This part closes a DN50 gate valve by being pushed down between two sloping seats. Heights are from the pipe axis, valve shut.

The seats are stainless rings, 50 mm inside and 58 mm outside, each leaning 5°, 28 mm apart on the axis and closer below. They will wear, so allow the part to sink 5 mm and still seal. Two fixed ribs, 6 mm wide, face each other 60 mm apart across the pipe, in a chamber of 71 mm bore. Above 101.7 mm the room narrows to 65 mm.

The stem's round head is 24 mm across and 8 mm high, with its foot at 35 mm. Above it is a neck 12 mm wide across the pipe and 16 mm tall, then a 24 mm collar. The stem lifts 60 mm. It seats the part with 8 kN, but can push or pull with 22 kN and twist with 32 N·m. The fluid is water, oil or steam at up to 16 bar, from either side. Yearly need: 2,000.

Water and steam would rust plain steel, so this is a lost-wax casting in 316 with its faces ground and lapped. Two bare stainless faces sliding under load may gall, which needs a test.

The disc is 66 mm high and 62 wide, set 1 mm above the axis. Its faces cover the seats from 3 mm above to 5 mm below the new position. Each face is dished inside 42 mm, which leaves only a ring to grind, and a 14 mm web closes the bore.

Ears with 8 mm grooves ride on the ribs with 1 mm of play on each side. The T-slot runs along the pipe and is 0.5 mm higher than the head, so the wedge can find its own seats.

The posts beside the slot are 16 × 27 mm. Pulled with 22 kN, each carries 11 kN at a lever of about 11.5 mm, some 135 MPa with the direct tension. The slot's sharp inner corner may yield locally, which needs a test.

The model, in CadQuery:

```python
"""Wedge."""

import math
import cadquery as cq

SEAT_GAP = 28
SEAT_ANGLE = 5
GUIDE_W = 6
GUIDE_Y = 30
WEDGE_W, WEDGE_H, WEDGE_RISE = 62, 66, 1  # the faces cover the seats from 3 higher to 5 lower, the travel for wear
DISH_D, DISH_FLOOR_D, DISH_RISE, WEB_T = 42, 32, 3.5, 14
EAR_T, EAR_Y, EAR_H, GUIDE_PLAY, GROOVE_R = 16, 33.5, 32, 1, 1
EAR_R = 3
BOSS_T, BOSS_W, SLOT_Z, SLOT_PLAY, LIP_T = 27, 57, 35, 0.5, 14
HEAD_D = 24
HEAD_H = 8
TANG_W = 12
WEDGE_TOP = SLOT_Z + HEAD_H + SLOT_PLAY + LIP_T


def taper(gap):
    """The room between two seat planes that lie gap apart on the pipe's axis."""
    reach = WEDGE_H / 2 + 2
    lean = reach * math.tan(math.radians(SEAT_ANGLE))
    return (
        cq.Workplane("XZ")
        .polyline([(lean - gap / 2, -reach), (gap / 2 - lean, -reach), (gap / 2 + lean, reach), (-lean - gap / 2, reach)])
        .close()
        .extrude(reach, both=True)
    )


def wedge_casting(stock=0.0):
    """A dished disc with two grooved ears and a boss for the stem"""
    disc = (
        cq.Workplane("YZ")
        .center(0, WEDGE_RISE)
        .slot2D(WEDGE_H, WEDGE_W, 90)
        .extrude(SEAT_GAP, both=True)
        .intersect(taper(SEAT_GAP + 2 * stock))
    )

    # the boss, filleted where it leaves the rim of the disc
    boss = cq.Workplane("XY").rect(BOSS_T, BOSS_W).extrude(WEDGE_TOP).edges("|Z").fillet(2)
    boss_root = cq.selectors.BoxSelector(
        (-BOSS_T / 2 - 0.5, -BOSS_W / 2 - 0.5, 14),
        (BOSS_T / 2 + 0.5, BOSS_W / 2 + 0.5, SLOT_Z),
        boundingbox=True,
    )
    body = disc.union(boss).edges(boss_root).fillet(1.2)

    # the ears, filleted all round where they meet the rim and the boss
    ears = cq.Workplane("YZ").rect(2 * EAR_Y, EAR_H).extrude(EAR_T / 2, both=True).edges("|X").fillet(EAR_R)
    ear_root = cq.selectors.BoxSelector(
        (-EAR_T / 2 - 0.1, -WEDGE_W / 2 - 0.1, -EAR_H / 2 - 0.1),
        (EAR_T / 2 + 0.1, WEDGE_W / 2 + 0.1, EAR_H / 2 + 0.1),
        boundingbox=True,
    )
    body = (
        body.union(ears)
        .edges(ear_root)
        .edges("not |Y")
        .filter(lambda e: abs(abs(e.Center().y) - (EAR_Y - EAR_R)) > 0.1)  # not the ends of the ears' own corner rounds
        .fillet(1.5)
    )

    groove_y = GUIDE_Y - GUIDE_PLAY + EAR_Y / 2
    grooves = (
        cq.Workplane("XY")
        .pushPoints([(0, groove_y), (0, -groove_y)])
        .rect(GUIDE_W + 2 * GUIDE_PLAY, EAR_Y)
        .extrude(WEDGE_H / 2, both=True)
        .edges("|Z")
        .fillet(GROOVE_R)
    )

    dish = (
        cq.Workplane("XY", origin=(0, 0, WEDGE_RISE))
        .polyline([
            (WEB_T / 2, 0),
            (SEAT_GAP, 0),
            (SEAT_GAP, DISH_D / 2),
            (WEB_T / 2 + DISH_RISE, DISH_D / 2),
            (WEB_T / 2, DISH_FLOOR_D / 2),
        ])
        .close()
        .revolve(360, (0, 0, 0), (1, 0, 0))
    )
    dish = dish.edges(cq.selectors.RadiusNthSelector(-1)).edges("<X").fillet(1.5)
    dish = dish.edges(cq.selectors.RadiusNthSelector(0)).fillet(4)

    return body.cut(grooves).cut(dish).cut(dish.mirror("YZ"))


# the T-slot runs along the pipe, so the wedge finds its own seats
slot = cq.Workplane("XY", origin=(0, 0, SLOT_Z))
head_slot = slot.box(SEAT_GAP, HEAD_D + 2 * SLOT_PLAY, HEAD_H + SLOT_PLAY, centered=(True, True, False))
tang_slot = slot.box(SEAT_GAP, TANG_W + SLOT_PLAY, WEDGE_TOP, centered=(True, True, False))

result = wedge_casting().cut(head_slot).cut(tang_slot)
```
